This is the visible lid of a low, round cleaning robot. The user takes it off by hand to reach the dust bin. Datum: centre of the housing's flat deck, z up, front toward -y, mm.
- The deck is at z 0. At its edge, which is bevelled by 2.4 x 2.4, the housing drops to a ledge at z -7.3, between radii 114.2 and 116.6.
- Four sockets in the deck, at (±78,-68) and (±76,72), have throats of 4 x 3.2 (3.2 along y) at z -7 and are open below.
- The bin's opening, 151 x 72 at (0,12), is bridged; the bin's lid lies at z -0.3.
- A button of 11 diameter at (0,56) rises to z 2.8 and must stand at least 1 proud.
- Fingers push up at the rim through two grooves in the housing.
- A hand may press 100 N anywhere.
- It stays on when the robot is lifted, yet comes off with less than 30 N.
- 200,000 a year.

A 1.2 mm plate lies flat on the deck, so a leaning hand is carried by the housing. Over the bin it bends 0.3 mm and then finds the bin's lid. That is why it can be so thin.

ABS, injection moulded in a polished cavity, gives the gloss that a visible face needs. The outer edge is rounded by 5 mm. The skirt ends 0.3 above the ledge, so the plate seats first, and fingers in the grooves find its lower edge.

Four flat clips are moulded on, each split into two legs. They are 9.3 long, and a bead on each leg has to bend it 0.3 mm to pass the throat. With legs 1.2 thick at the root and 7.5 mm to the bead, the strain is 1.5 x 1.2 x 0.3 / 7.5² = about 1%, which ABS takes repeatedly. I estimate 18 N to pull the cover off, to be tested. The button's hole is 12 across, 0.5 clear all round, with a bevelled edge.

The model, in CadQuery:

```python
"""Top cover. Here z is counted from the floor: the deck, z 0 in the brief, lies at DECK_Z = 53.8."""

import math
import cadquery as cq

WALL = 1.2
RIB_DRAFT = 0.5
SIDES = (-1, 1)
BODY_R = 117.5
HEIGHT = 55
SEAM_Z = 13  # base meets shell
SHELL_DRAFT = 1.5
LEDGE_Z = 46.5  # the step that the cover's skirt stands over
DECK_Z = HEIGHT - WALL
WAIST_R = BODY_R - (LEDGE_Z - SEAM_Z) * math.tan(math.radians(SHELL_DRAFT))
COVER_EDGE = 5
CLIPS = [(s * x, y) for x, y in ((78, -68), (76, 72)) for s in SIDES]  # the cover's flat split clips snap through sockets in the deck, and let go at about 18 N in all
CLIP_W, CLIP_THROAT, CLIP_SLOT, CLIP_BEAD, CLIP_Z = 3, 3.2, 1.16, 0.24, DECK_Z - 7  # each leg bends 0.3 over its bead
BOARD_AT = (0, 82)
SWITCH_AT = (0, -26)
BUTTON_AT = (BOARD_AT[0] + SWITCH_AT[0], BOARD_AT[1] + SWITCH_AT[1])
BUTTON_D = 11


def both(half):
    """A profile from its right half."""
    return [*half, *((-y, z) for y, z in reversed(half))]


skirt_z, inner_r = LEDGE_Z + 0.3, WAIST_R - WALL
neck, tip_z = CLIP_THROAT / 2 + 0.05, CLIP_Z - 2.3
narrowing = (DECK_Z - tip_z) * math.tan(math.radians(RIB_DRAFT))

cover = (
    cq.Workplane("XZ")
    .polyline([(0, HEIGHT), (WAIST_R - 0.15, HEIGHT), (WAIST_R, skirt_z), (inner_r, skirt_z), (inner_r - 0.15, DECK_Z), (0, DECK_Z)])
    .close()
    .revolve(360, (0, 0, 0), (0, 1, 0))
    .edges(cq.selectors.NearestToPointSelector((0, 0, DECK_Z)))
    .fillet(COVER_EDGE - WALL)
    .edges("%CIRCLE and >Z")
    .fillet(COVER_EDGE)
)

# one clip: its beaded profile, drafted flanks and drafted slot
flanks = (
    cq.Workplane("XZ")
    .polyline(both([(CLIP_W / 2, DECK_Z), (CLIP_W / 2 - narrowing, tip_z)]))
    .close()
    .extrude(CLIP_THROAT, both=True)
)
slot = (
    cq.Workplane("YZ")
    .polyline(both([(CLIP_SLOT / 2 - narrowing, DECK_Z), (CLIP_SLOT / 2, tip_z)]))
    .close()
    .extrude(CLIP_W, both=True)
)
clip = (
    cq.Workplane("YZ")
    .polyline(both([(neck + 0.07, DECK_Z), (neck, CLIP_Z), (neck + CLIP_BEAD, CLIP_Z - 0.4), (neck + CLIP_BEAD, CLIP_Z - 0.7), (neck - 0.35, tip_z)]))
    .close()
    .extrude(CLIP_W, both=True)
    .intersect(flanks)
    .cut(slot)
)
for x, y in CLIPS:
    cover = cover.union(clip.translate((x, y, 0)))

# button hole with a 0.6 chamfer at its mouth
result = (
    cover.faces(">Z")
    .workplane(origin=(0, 0, HEIGHT))
    .pushPoints([BUTTON_AT])
    .cskHole(BUTTON_D + 1, BUTTON_D + 1 + 2 * 0.6, 90)
)
```
